When a robot vacuum cleaner tips back on a sill, a small roller under its rear should meet the floor before the dust bin does, with at most the robot's 23 N on it. It turns on a fixed 2 mm steel pin, 8 mm above the floor, in a slot 11.4 mm wide and 10.3 mm long whose roof is 5.1 mm above the pin's axis; the bracket round it reaches 2.6 mm below the axis. On level ground the roller must hang at least 3 mm clear, it works among dust and hair without oil, and 100,000 are made a year.

Running dry on steel calls for acetal, moulded in one piece.

A radius of 4.5 mm puts the roller 1.9 mm below its bracket, so it touches first, and still leaves 3.5 mm to the floor on level ground. It clears the slot's roof by 0.6 mm. At 10.5 mm wide it has 0.9 mm of side play, which keeps dust from jamming it.

The tread is a barrel that falls off by 1.3 mm towards each end, so the roller scuffs less when the robot turns on it. The crown is also the natural parting line, and a two-plate mould does without slides.

The bore is drafted from both ends, from 2.24 mm at the mouths to about 2.13 mm in the middle, where it rides on the pin. Even if only a third of its width carries, the pressure is 23 / (2 × 3.5) = 3.3 MPa, harmless for a roller that turns only now and then.

The part in build123d (millimetres):

```python
"""Bin roller."""

import math
from functools import cache
from build123d import *

DRAFT = 1  # degrees
DEEP = 0.6  # draft of deep walls and bosses
PIN_FREE = 2.1
TAIL_R = 4.5
TAIL_W = 10.5


def discs(points, d):
    with BuildSketch() as s:
        with Locations(*[tuple(p) for p in points]):
            Circle(d / 2)
    return s.sketch


def prism(sketch, z0, z1, taper=DRAFT, on=Plane.XY):
    """The sketch at height z0, extruded to z1; it narrows by the taper on the way."""
    way, solids = on.z_dir * math.copysign(1, z1 - z0), []
    neutral = Plane(on.offset(z0).origin, z_dir=way)
    for face in sketch.faces():
        with BuildPart() as p:
            extrude(on.offset(z0) * face, amount=abs(z1 - z0), dir=way)
            if taper:
                draft([f for f in p.faces() if abs(f.normal_at().dot(way)) < 0.5], neutral, taper)
        solids += p.solids()
    return Part(solids)


def pocket(sketch, z0, z1, taper=DRAFT, on=Plane.XY):
    cut(prism(sketch, z0, z1, taper, on))


def cut(solid):
    add(solid, mode=Mode.SUBTRACT)


def cored(points, d, mouth, floor):
    """Deep holes, with draft."""
    pocket(discs(points, d), mouth, floor, DEEP)


def spun(profile, start=0, end=360):
    """A profile in radius and height, revolved about z."""
    with BuildPart() as p:
        revolve(Rot(0, 0, start) * (Plane.XZ * profile), Axis.Z, end - start)
    return p.part


def barrel(r, width, crown, bore):
    with BuildSketch() as s:
        with BuildLine():
            Polyline((r - crown, -width / 2), (bore / 2, -width / 2), (bore / 2, width / 2), (r - crown, width / 2))
            ThreePointArc((r - crown, width / 2), (r, 0), (r - crown, -width / 2))
        make_face()
    return spun(s.sketch)


@cache
def make_tail_roller():
    with BuildPart() as roller:
        add(barrel(TAIL_R, TAIL_W, 1.3, PIN_FREE))
        for side in (1, -1):
            cored([(0, 0)], PIN_FREE + 0.14, side * TAIL_W / 2, 0)
    return roller.part


result = make_tail_roller()
```
